When a guide block comes off its rail, a row of 1.6 mm balls lies open in the body's groove. This piece keeps them in, and stays in place when the block runs. Distances are from the rail's centreline, all at ball height.

The ball centres lie at 4.8 mm. The groove's lips are at 4.7 mm, 0.81 mm above and below ball height. On the rail, there is a slot 0.7 mm high with its floor at 3.35 mm; touch neither slot nor balls.

The body is 29.9 mm long with a plastic cap at each end. Each cap offers a round wall to hold on to, radius 2.65 mm, centred 0.7 mm beyond the body and 6.5 mm out, in a groove 0.4 mm high that ends 8.6 mm out. A plate closes the groove 3.8 mm beyond the body.

It is fitted by hand, in damp air. Yearly need: 200,000.

A sprung wire is thin enough for the slot and can be snapped over the caps by hand. I take 0.4 mm stainless spring wire, type 301, which fills the height of the caps' grooves without play.

Its straight part lies 3.65 mm from the centreline. There it clears the balls by 0.15 mm, the slot's floor by 0.10 mm and its sides by 0.15 mm. The gap to the groove's lips is 1.13 mm, so the wire must bow 0.47 mm before a ball gets out. A hard knock may still do that.

Each end bends through 130 degrees on a 2.85 mm centreline radius, round the cap's wall. Past 90 degrees the hook closes behind that wall, so balls pushing on the wire pull the hook against it. The hook stops short of the groove's end and 0.05 mm under the plate. Both hooks lie in one plane, which suits an automatic wire bender.

The model, in CadQuery:

```python
"""Retaining wire.

The origin is the middle of the straight part, at ball height and 3.65 mm
from the rail's centreline; +y points away from the rail.
"""

import math

import cadquery as cq

BALL_Y = 4.8
TURN_R = 1.7
TURN_Y = BALL_Y + TURN_R
BODY_L = 29.9
WIRE_D, WIRE_Y, HOOK_X, HOOK_ANGLE = 0.4, 3.65, 0.7, 130
HOOK_R = TURN_Y - WIRE_Y


def hook_point(angle):
    """Distance out along x and height in y after turning by angle."""
    a = math.radians(angle)
    return HOOK_R * math.sin(a), HOOK_R * (1 - math.cos(a))


def wire_path():
    """Straight along x, both hooks toward +y."""
    half = BODY_L / 2 + HOOK_X
    mid_x, mid_y = hook_point(HOOK_ANGLE / 2)
    end_x, end_y = hook_point(HOOK_ANGLE)
    return (
        cq.Workplane("XY")
        .moveTo(-half - end_x, end_y)
        .threePointArc((-half - mid_x, mid_y), (-half, 0))
        .lineTo(half, 0)
        .threePointArc((half + mid_x, mid_y), (half + end_x, end_y))
    )


end_x, end_y = hook_point(HOOK_ANGLE)
a = math.radians(HOOK_ANGLE)
wire_end = cq.Plane(
    origin=(-BODY_L / 2 - HOOK_X - end_x, end_y, 0),
    xDir=(0, 0, 1),
    normal=(math.cos(a), -math.sin(a), 0),
)

result = cq.Workplane(wire_end).circle(WIRE_D / 2).sweep(wire_path())
```
